Near the door, a vacuum oven's chamber stands on a cross member that must fix its sealing rim fore and aft within 0.4 mm, yet let the chamber grow sideways as it heats to 250 °C. Measured from the middle of the deck below, two M6 studs hang from the chamber's front hoop 140 mm to each side; the hoop is 379 mm wide with its underside 69.5 mm up, and ceramic washers 3 mm thick lie above and below the member where the studs pass. The deck offers M6 nuts 200 mm to each side, where a 1.2 mm wire that ties down the insulation also ends; the load is up to 300 N, little heat may reach the electrics under the deck, and 600 are made a year.

This support has to hold the chamber in one direction, free it in the other, and conduct little heat. It is a channel of 2 mm stainless 304, laser-cut and folded, since 304 conducts about a third as well as mild steel.

The stud slots are 6.2 mm wide, which leaves 0.1 mm fore and aft. With 0.3 mm in the 6.6 mm screw holes, the rim stays within 0.4 mm. Sideways each stud has 1.1 mm, and needs about 0.5 mm (140 × 0.000017 × 230 K).

Each stud brings 150 N, 60 mm inside its deck screw. Head and foot alone carry that at 2.3 MPa (150 × 60 / (30 × 2 × 64.5)). So the web can have three windows of 65 × 28.5 mm, which narrow the path for heat.

The head ends 155 mm from the middle and the foot runs on to 215 mm. The deck screws thus lie outside the hoop, and a driver reaches them from above.

The part in build123d (millimetres):

```python
"""Front support."""

from build123d import *

PX = (1, 0, 0)
PY = (0, 1, 0)
PZ = (0, 0, 1)
SIDES = (-1, 1)
CLEAR = {3: 3.4, 4: 4.5, 5: 5.5, 6: 6.6}  # clearance holes
WIDTH = 444
HEIGHT = 641
HALF = WIDTH / 2
AXIS_Z = HEIGHT - HALF  # middle of chamber, door and latch
DECK_Z = 160
BORE = 304
WALL = 2.5
OUTER = BORE / 2 + WALL
RIB_H = 35
HOOP_OUT = OUTER + RIB_H
SUPPORT_T, SUPPORT_W, SUPPORT_STUD_Y, SUPPORT_SCREW_Y, SUPPORT_EDGE = 2, 30, 140, 200, 15
SUPPORT_WINDOW, SUPPORT_WINDOW_R, SUPPORT_WINDOW_PITCH = 65, 10, 85
THERMAL_WASHER = 3
LOCATING_SLOT = 6.2
GROWTH_Y = 1
SUPPORT_H = AXIS_Z - HOOP_OUT - THERMAL_WASHER - DECK_Z
LACE_HOLE_D, LACE_HOLE_Z = 3, 15  # in a support's web, over its screws


def both(half, middle=0):
    return middle - half, middle + half


def outline(points):
    """A polygon; a third number rounds that corner."""
    with BuildSketch() as sketch:
        Polygon(*[p[:2] for p in points], align=None)
        for x, y, radius in (p for p in points if len(p) == 3):
            fillet(sketch.vertices().sort_by_distance((x, y, 0))[0], radius)
    return sketch.sketch


def slot(start, end, width):
    with BuildSketch() as sketch:
        SlotCenterPoint((Vector(start) + Vector(end)) / 2, end, width)
    return sketch.sketch


def prism(sketch, axis, span, mode=Mode.ADD):
    """Extrudes a sketch over a span of X (sketched in y, z), Y (in x, z) or Z (in x, y)."""
    plane, way = {"X": (Plane.YZ, PX), "Y": (Plane.XZ, PY), "Z": (Plane.XY, PZ)}[axis]
    extrude(Pos(Vector(way) * min(span)) * (plane * sketch), amount=abs(span[1] - span[0]), dir=way, mode=mode)


def folded(line, t, bend=1):
    """The section of a sheet that lies to the left of a mould line, bent to an inside radius of so many thicknesses."""
    inside, outside = (bend * t,), (bend * t + t,)
    points = [Vector(p) for p in line]
    ways = [(b - a).normalized() for a, b in zip(points, points[1:])]
    near, far = [], []
    for point, a, b in zip(points, [ways[0], *ways], [*ways, ways[-1]]):
        across = point + Vector(-a.Y - b.Y, a.X + b.X) * (t / (1 + a.dot(b)))
        radii = ((), ()) if a is b else (outside, inside) if a.cross(b).Z > 0 else (inside, outside)
        near.append((point.X, point.Y, *radii[0]))
        far.append((across.X, across.Y, *radii[1]))
    return outline(near + far[::-1])


def rod(points, way, d, length, mode=Mode.ADD):
    with Locations(*[Plane(p, z_dir=way) for p in points]):
        Cylinder(d / 2, length, align=(Align.CENTER, Align.CENTER, Align.MIN), mode=mode)


def holes(points, way, d, depth):
    rod(points, way, d, depth, Mode.SUBTRACT)


stud_slot = slot((0, -GROWTH_Y), (0, GROWTH_Y), LOCATING_SLOT)

half, bend, foot, head = SUPPORT_W / 2, 2 * SUPPORT_T, SUPPORT_SCREW_Y + SUPPORT_EDGE, SUPPORT_STUD_Y + SUPPORT_EDGE
with BuildPart() as part:
    prism(folded([(half, SUPPORT_H), (-half, SUPPORT_H), (-half, 0), (half, 0)], SUPPORT_T), "Y", both(foot))
    for s in SIDES:
        prism(outline([(s * foot, SUPPORT_EDGE), (s * head, SUPPORT_H - SUPPORT_EDGE), (s * head, SUPPORT_H), (s * foot, SUPPORT_H)]), "X", both(half), Mode.SUBTRACT)
        prism(Pos(0, s * SUPPORT_STUD_Y) * stud_slot, "Z", (SUPPORT_H - SUPPORT_T, SUPPORT_H), Mode.SUBTRACT)
    with BuildSketch(Plane.YZ), Locations((0, SUPPORT_H / 2)), GridLocations(SUPPORT_WINDOW_PITCH, 0, 3, 1):
        RectangleRounded(SUPPORT_WINDOW, SUPPORT_H - 2 * (bend + SUPPORT_EDGE), SUPPORT_WINDOW_R)
    extrude(amount=-half, mode=Mode.SUBTRACT)
    holes([(0, s * SUPPORT_SCREW_Y, 0) for s in SIDES], PZ, CLEAR[6], SUPPORT_T)
    holes([(-half, s * SUPPORT_SCREW_Y, LACE_HOLE_Z) for s in SIDES], PX, LACE_HOLE_D, SUPPORT_T)

result = part.part
```
